Two parallel forearm bars sit on balls from outside and must be drawn together so they don't come off. Design one half of the tie that does it: two identical halves close over the bars from opposite faces. It takes 1,800 a year, twelve to a robot.

Datum: midway between the bars. Each bar is 10 mm wide and carries a 4 mm cross pin that stands 3 mm out of both faces, inside a round bulge of 5 mm radius. At rest the pins are 42.4 mm apart. Pulling a pin inward takes 95 N per mm, and we want 25 to 30 N on each. The pins turn in closed polymer bushes, 7 mm outside and 4.5 mm long, with a flange 10 mm across and 0.5 mm thick against the bar. Pressed in, a bush leaves its pin 0.06 mm of play.

The bars skew up to 37° either way, very fast. Fitters open the tie to change worn joints.

The pull sets the pitch: 0.27 mm inward at each pin gives 26 N. With 0.03 mm more a side for the bushes' play, that takes 0.6 mm off the pins' 42.4 mm, so the bush holes are 41.8 mm apart. That distance must repeat, so I mill the plate from 7075, with boss and bush seats in one set-up.

The plate is a plain slot shape, 10 mm wide and 4.5 mm thick, which matches the bush's length and leaves 1.5 mm of metal beside it. It moves with the bars, so there's nothing more on it than needed.

An 8 mm boss keeps the halves apart. At 11.2 mm it spans the 10 mm bar and two flanges, with 0.2 mm left so the bars skew freely. It stands 10 mm off the middle, clear of the bulges. An M4 screw passes through the boss and threads into the other half, which has its tapped hole 10 mm the other way. So one shape serves for both, and two screws open the tie.

The model, in build123d:

```python
"""Tie plate. Two of them face each other: the screw through one's boss is tapped into the other.
z = 0 is the face toward the bars, 5.6 mm from the datum midway between them; the boss points to -z."""

from build123d import *

BALL_Y = 21  # half the spacing of a pair of balls
CLEAR = {2.5: 2.7, 3: 3.4, 4: 4.5, 5: 5.5, 8: 9, 12: 13.5}
LEAD = 0.3  # lead-in chamfer of small seats
BAR_W = 10
TIE_W, TIE_T, TIE_SCREW_Y, TIE_BOSS_D = 10, 4.5, 10, 8
BUSH_D = 7
BUSH_FLANGE = (10, 0.5)
TIE_GAP = BAR_W + 2 * BUSH_FLANGE[1] + 0.2
TIE_SHORT = 0.1
TIE_PITCH = 2 * (BALL_Y - TIE_SHORT)
UP = (Align.CENTER, Align.CENTER, Align.MIN)


def rims(part, diameter, *heights):
    """The circular edges of that diameter at those heights."""
    return [e for e in part.edges().filter_by(GeomType.CIRCLE) if abs(2 * e.radius - diameter) < 1e-3 and any(abs(e.arc_center.Z - z) < 1e-3 for z in heights)]


def tie_outline():
    with BuildSketch() as outline:
        SlotCenterToCenter(TIE_PITCH, TIE_W)
    return outline.sketch


with BuildPart() as plate:
    extrude(tie_outline(), TIE_T)
    with Locations((TIE_SCREW_Y, 0, -TIE_GAP)):
        Cylinder(TIE_BOSS_D / 2, TIE_GAP, align=UP)
    with GridLocations(TIE_PITCH, 0, 2, 1):
        Hole(BUSH_D / 2)
    chamfer(rims(plate, BUSH_D, 0), LEAD)
    for x, diameter in ((TIE_SCREW_Y, CLEAR[4]), (-TIE_SCREW_Y, 4)):
        with Locations((x, 0)):
            Hole(diameter / 2)

result = plate.part
```
